A refrigerator's machinery stands on its flat roof, 610 mm wide and 600 deep. This part lies on the roof under the machinery and gives the covers around it something to screw to.

Datum: middle of the roof's front edge; x right, y back, z up, mm.
- Condensing unit, 16 kg: M8 bolts into the roof at x ±145, y 195 and 565.
- Hinge bracket, lying flat and reaching out over the front: M6 at (195, 16), (230, 36), (265, 16).
- Tube sleeves, 30 diameter, ending flush with the roof: x -225, y 130, 382, 478. Foam lagging, also 30 diameter, rises 29 out of each.
- ST4.2 screws passing into the roof: (201, 360), (201, 550), (-97, 50), (-23, 50).
- Covers, held by ST4.2 screws at z 13: sides, inner faces x ±304, at y 60 and 540; rear, inner face y 599, at x 0 and ±250.
- Front cover: screws from below at (±190, -30), its flange's top at z 0.
- Warm, dry, out of sight. 3,000 a year.

The side and rear covers want a vertical face to screw into, and the machinery wants a flat floor. A tray gives both. It is galvanised DX51D steel, laser cut and folded, and needs no paint because it is hidden.

The sheet is 1.5 mm thick. That is just over one pitch of an ST4.2 screw, so the covers' screws hold in plain 3.2 mm holes.

Sides and back turn up by 22 mm, with their outer faces on the covers' inner faces. The front has no flange, so the hinge bracket lies flat and runs out over the edge. Two tongues, 30 mm wide, reach 42 mm forward there and take the front cover's lower screws.

The lagging that rises from the sleeves gets 32 mm holes. Unit and hinge bolts pass through 9 and 7 mm holes and clamp the deck to the roof, so it has no fasteners of its own.

CAD program (CadQuery, mm):

```python
"""Deck."""

import cadquery as cq

SHEET = 1
DECK_T = 1.5
PILOT = 3.2
CLEAR = 4.5
WIDTH = 610
IN_D = 554
WALL = 46
DEPTH = IN_D + WALL
SLEEVE_D = 30
HINGE_BOLTS = [(195, 16), (230, 36), (265, 16)]
COIL_Y = 430
COLUMNS = 4
COLUMN_PITCH = 32
DECK_LIP, LIP_SCREW_Z, TONGUE_X, TONGUE_Y, TONGUE_W = 22, 13, 190, -30, 30
SCREW_X, SCREW_Y = (-250, 0, 250), (60, DEPTH - 60)
UNIT_HX = 290
UNIT_HY = 370
UNIT_Y = 380
RISER_X = -225
LEAD_Y = 130
BOX_X = 212
BOX_Y = 340
BOX_FOOT = 22
BATTERY_AT = (-60, 50)
BATTERY_PITCH = 74
SIDES = (-1, 1)

COLUMN_Y = [COIL_Y + COLUMN_PITCH * (k - (COLUMNS - 1) / 2) for k in range(COLUMNS)]
ROOF_PORTS = [(RISER_X, y) for y in (COLUMN_Y[0], COLUMN_Y[-1], LEAD_Y)]
UNIT_BOLTS = [(s * UNIT_HX / 2, UNIT_Y + t * UNIT_HY / 2) for s in SIDES for t in SIDES]
BOX_SCREWS = [(BOX_X - BOX_FOOT / 2, y) for y in (BOX_Y + 20, DEPTH - 50)]
BATTERY_SCREWS = [(BATTERY_AT[0] + s * BATTERY_PITCH / 2, BATTERY_AT[1]) for s in SIDES]
REAR_SCREWS = [(x, LIP_SCREW_Z) for x in SCREW_X]
HOOD_SCREWS = [(y, LIP_SCREW_Z) for y in SCREW_Y]
COVER_SCREWS = [(s * TONGUE_X, TONGUE_Y) for s in SIDES]


def holes(plane, places, d):
    """Drills that run right through the deck, square to the plane."""
    return cq.Workplane(plane).pushPoints(places).circle(d / 2).extrude(2 * DEPTH, both=True)


def block(width, depth, z, bends, r):
    """Block from the front edge back, as high as the lip, with its bends rounded."""
    return (
        cq.Workplane("XY", origin=(0, 0, z))
        .box(width, depth, DECK_LIP, centered=(True, False, False))
        .edges(bends)
        .fillet(r)
    )


x, back, bend = WIDTH / 2 - SHEET, DEPTH - SHEET, 2 * DECK_T

# floor with the side lips
side_bends = "|Y and <Z"
sides = block(2 * x, back - bend, 0, side_bends, bend).cut(
    block(2 * (x - DECK_T), back - bend, DECK_T, side_bends, bend - DECK_T)
)

# floor with the rear lip
rear_bend = "|X and <Z and >Y"
rear = block(2 * (x - bend), back, 0, rear_bend, bend).cut(
    block(2 * (x - bend), back - DECK_T, DECK_T, rear_bend, bend - DECK_T)
)

tongues = (
    cq.Workplane("XY")
    .pushPoints([(s * TONGUE_X, 0) for s in SIDES])
    .rect(TONGUE_W, 2 * (12 - TONGUE_Y))
    .extrude(DECK_T)
    .edges("|Z")
    .fillet(5)
)

deck = (
    sides.union(rear)
    .union(tongues)
    .cut(holes("XY", ROOF_PORTS, SLEEVE_D + 2))
    .cut(holes("XY", HINGE_BOLTS, 7))
    .cut(holes("XY", UNIT_BOLTS, 9))
    .cut(holes("XY", BOX_SCREWS + BATTERY_SCREWS, CLEAR))
    .cut(holes("XZ", REAR_SCREWS, PILOT))
    .cut(holes("YZ", HOOD_SCREWS, PILOT))
    .cut(holes("XY", COVER_SCREWS, PILOT))
)

result = deck
```
